- Holds motor, rear bearing and brake behind the reducer of a robot joint. Datum: the reducer's flange face, z = 0, on the axis; the motor is toward −z.
- Reducer: body 115 mm across, reaching to z = −32.5; flange 147 mm, with eight screws and eight threads, all M5, alternating on a 132 mm circle. Output peak: 304 N m.
- Robot link: a 121 mm bore, with a shoulder at z = −8 for the flange.
- Stator, bonded in: 100 mm across, z = −60.5 to −45.5; windings, 96 mm across, reach 5 mm further each way.
- Bearing: 47 mm outside, z = −74.5 to −67.5. Its outer ring must slide; the reducer locates the rotor.
- Brake: against z = −76, on a 49 mm spigot 1 mm high; three M4 screws on a 66 mm circle.
- Three motor leads, 1.6 mm each, leave at the rear.
- Runs 50 °C above the room. 20 a year.

All the bores must share one axis, so the housing is turned from C45, with its seats cut in one chucking: 115.04 mm for the reducer, 100.04 for the stator and 47.02 for the bearing.

Steel keeps the bearing's fit. In aluminium, 50 °C would open the seat by another 11 x 10⁻⁶ x 47 x 50 = 0.026 mm, more than the 0.02 mm that lets the ring slide.

The 8 mm flange is clamped between reducer and link. Eight M5 screws hold 8 x 6.5 kN x 0.15 x 66 mm = 515 N m by friction, against 304. Sixteen plain holes suit screws from either side.

A 1.5 mm ledge stops the stator, whose windings pass inside it. The walls round stator and reducer are about 3 mm. The 8.5 mm rear wall takes the brake's threads, its spigot's recess and a 6 mm lead hole.

The part in FreeCAD (millimetres):

```python
"""Motor housing 32. Steel, so that the bearing's seat keeps its fit when the motor is hot. The reducer locates the rotor, so the seat is a plain bore in which the outer ring slides."""

import math
import FreeCAD as App
import Part
from FreeCAD import Vector

CLEARANCE = {2.5: 2.9, 3: 3.4, 4: 4.5, 5: 5.5, 6: 6.6, 8: 9, 10: 11, 12: 13.5}
LEAD_IN = 0.4  # chamfer of seats and spigots
SLIP = 0.04  # play of a pilot or a bonded seat
EASY = 0.12  # play of a large spigot in a casting
FLOATING = 0.02
WAVE_H = 1.5
BRAKE_SPIGOT = 1


class DRIVE_32:
    """A joint cartridge along z, from the reducer's seat: output above, then rotor, rear bearing, brake and encoder below."""
    flange, pcd, screw = 147, 132, 5
    body, depth, out_z, length = 115, 32.5, 25, 65.5
    stator, stack, gap_d = 100, 15, 75
    can, can_t = 121, 8
    bearing = (35, 47, 7)
    brake_pcd, brake_screw, lead_d = 66, 4, 7

    in_z = out_z + 1 - length
    stack_z = in_z - 6 - stack
    wall_z = stack_z - 7
    back_z = wall_z - bearing[2] - WAVE_H


BOLTS = 8
BOLT_START = 22.5


def polar(r, angle):
    return r * math.cos(math.radians(angle)), r * math.sin(math.radians(angle))


def bolt_circle(d, count, z=0, start=0):
    return [Vector(*polar(d / 2, start + 360 * k / count), z) for k in range(count)]


def holes(places, d, depth, above=1):
    """Cutters that go up from the places, and stand out of the wall at both ends."""
    return [Part.makeCylinder(d / 2, depth + 2 * above, place - Vector(0, 0, above)) for place in places]


def half_section(points, edge=LEAD_IN):
    """The (r, z) outline of a turned piece as a face in XZ, its square outside corners chamfered."""
    ring = [Vector(r, 0, z) for r, z in points]
    sense = sum(a.cross(b).y for a, b in zip(ring, ring[1:] + ring[:1]))
    corners = []
    for a, p, b in zip(ring[-1:] + ring, ring, ring[1:] + ring[:1]):
        u, v = (p - a).normalize(), (b - p).normalize()
        if edge and p.x > 0 and u.cross(v).y * sense > 0 and abs(u.dot(v)) < 0.01 and min((p - a).Length, (b - p).Length) > 2.2 * edge:
            corners += [p - u * edge, p + v * edge]
        else:
            corners.append(p)
    return Part.Face(Part.makePolygon(corners + corners[:1]))


def turned(points, edge=LEAD_IN):
    return half_section(points, edge).revolve(Vector(0, 0, 0), Vector(0, 0, 1), 360)


def flange_bolts(s, z):
    return bolt_circle(s.pcd, BOLTS, z, BOLT_START)


def under_bolts(s, z):
    """The large reducer's flange is tapped between its plain holes, for screws from the motor's side."""
    return bolt_circle(s.pcd, BOLTS, z, 0)


def brake_bolts(s, z):
    return bolt_circle(s.brake_pcd, 3, z, 60)


def lead_hole(s):
    return polar((s.stator + s.gap_d) / 4, 60)


s = DRIVE_32

can, back, seat_r = (s.can - EASY) / 2, s.stator / 2 + 3, (s.bearing[1] + FLOATING) / 2
body, stator, pilot, pilot_z = (s.body + SLIP) / 2, (s.stator + SLIP) / 2, s.bearing[1] / 2 + BRAKE_SPIGOT, s.back_z + BRAKE_SPIGOT + 0.2
housing = turned([(body, 0), (s.flange / 2, 0), (s.flange / 2, -s.can_t), (can, -s.can_t), (can, -s.depth - 6), (back, -s.depth - 6), (back, s.back_z), (pilot, s.back_z), (pilot, pilot_z),
                  (seat_r, pilot_z), (seat_r, s.wall_z), (stator - 1.5, s.wall_z), (stator - 1.5, s.stack_z), (stator, s.stack_z), (stator, -s.depth - 1), (body, -s.depth - 1)])
cutters = holes(flange_bolts(s, -s.can_t) + under_bolts(s, -s.can_t), CLEARANCE[s.screw], s.can_t)
cutters += holes(brake_bolts(s, s.back_z), s.brake_screw, s.wall_z - s.back_z)
cutters += holes([Vector(*lead_hole(s), s.back_z)], s.lead_d - 1, s.wall_z - s.back_z)
housing = housing.cut(cutters)

result = housing
Part.show(result)
```
